Design a small pinion for a toy robot's gear train. It is used twice: on the motor, at 5,500 rpm, and at the foot of the main shaft, at about 510 rpm with up to 18 mN m when blocked.

Each time it drives an acetal crown gear made for 8 teeth, module 0.5, 20 degrees. From your axis, the crown's tooth tips are at 1.67 mm and its roots at 2.75 mm. The crown's teeth lie between 5.4 and 6.9 mm from the crown's own axis. Their gaps are cut, with play, for pinion teeth shifted out by 0.35 modules.

Both shafts are 2.0 mm steel, knurled to 2.08 mm. They end 4.5 mm (motor) and 4.0 mm (main shaft) from the crown's axis. The crowns' hubs take up 3.3 mm radius on the motor's side and 2.7 mm on the other. A roof on the main shaft limits you to 8.2 mm from the crown's axis.

It must sit right without measuring.

Eight teeth at module 0.5 leave little material round a 2 mm shaft. With standard teeth the root radius is 1.4 mm, and the wall over the bore only 0.43 mm. Shifting the teeth out by 0.35 modules raises it to 0.6 mm and thickens the roots. The tips come to 2.6 mm radius, 0.15 mm clear of the crown's roots.

The bore is blind with a 1 mm floor. Pressed on until the shaft bottoms, the pinion's closed end stands 3.5 mm from the crown's axis on the motor and 3.0 mm on the main shaft. Both clear the hubs, and no gauge is needed. At 5 mm long, its teeth cover both crowns' and stay under the roof.

I take nylon, PA6: it runs quietly on acetal and is tough enough to stretch over a knurl. The bore is 1.95 mm with a small lead-in. The pinion is moulded complete, with the gate on its closed end.

CAD program (FreeCAD, mm):

```python
"""Pinion, about z. Its open end is at z = 0; the crown's axis lies at z = 8.5 on the motor and at z = 8 on the main shaft."""

import math
import FreeCAD as App
import Part
from FreeCAD import Vector

MODULE, PRESSURE_ANGLE, PINION_SHIFT, BACKLASH = 0.5, 20, 0.35, 0.06
PINION_TEETH = 8
PINION_L = 5
BORE_FLOOR = 1
PRESSED_D = 1.95


def involute(angle):
    return math.tan(angle) - angle


def half_tooth(teeth, shift, r):
    """Half the angle that a tooth takes at radius r."""
    alpha, pitch = math.radians(PRESSURE_ANGLE), MODULE * teeth / 2
    thick = MODULE * (math.pi / 2 + 2 * shift * math.tan(alpha)) - BACKLASH
    return thick / 2 / pitch + involute(alpha) - involute(math.acos(min(pitch * math.cos(alpha) / r, 1)))


def spur(teeth, shift, z):
    """The face of a spur gear at height z."""
    pitch = MODULE * teeth / 2
    root, tip = pitch - MODULE * (1.2 - shift), pitch + MODULE * (0.85 + shift if shift else 1)
    foot = max(root, pitch * math.cos(math.radians(PRESSURE_ANGLE)))
    edges = []
    for k in range(teeth):
        def on(r, way, tooth=k):
            angle = 2 * math.pi * tooth / teeth + way * half_tooth(teeth, shift, r)
            return Vector(r * math.cos(angle), r * math.sin(angle), z)
        if foot > root:
            edges.append(Part.makeLine(on(root, -1), on(foot, -1)))
        edges += [Part.Arc(on(foot, -1), on((foot + tip) / 2, -1), on(tip, -1)).toShape(),
                  Part.makeLine(on(tip, -1), on(tip, 1)),
                  Part.Arc(on(tip, 1), on((foot + tip) / 2, 1), on(foot, 1)).toShape()]
        if foot > root:
            edges.append(Part.makeLine(on(foot, 1), on(root, 1)))
        edges.append(Part.makeLine(on(root, 1), on(root, -1, k + 1)))
    return Part.Face(Part.Wire(edges))


def gear_bore(d, start, end):
    """A bore with a lead-in at its lower end."""
    points = [(0, start), (d / 2 + 0.2, start), (d / 2, start + 0.3), (d / 2, end), (0, end), (0, start)]
    profile = Part.Face(Part.makePolygon([Vector(r, 0, z) for r, z in points]))
    return profile.revolve(Vector(0, 0, 0), Vector(0, 0, 1), 360)


pinion = spur(PINION_TEETH, PINION_SHIFT, 0).extrude(Vector(0, 0, PINION_L))
pinion = pinion.cut(gear_bore(PRESSED_D, 0, PINION_L - BORE_FLOOR))

result = pinion
Part.show(result)
```
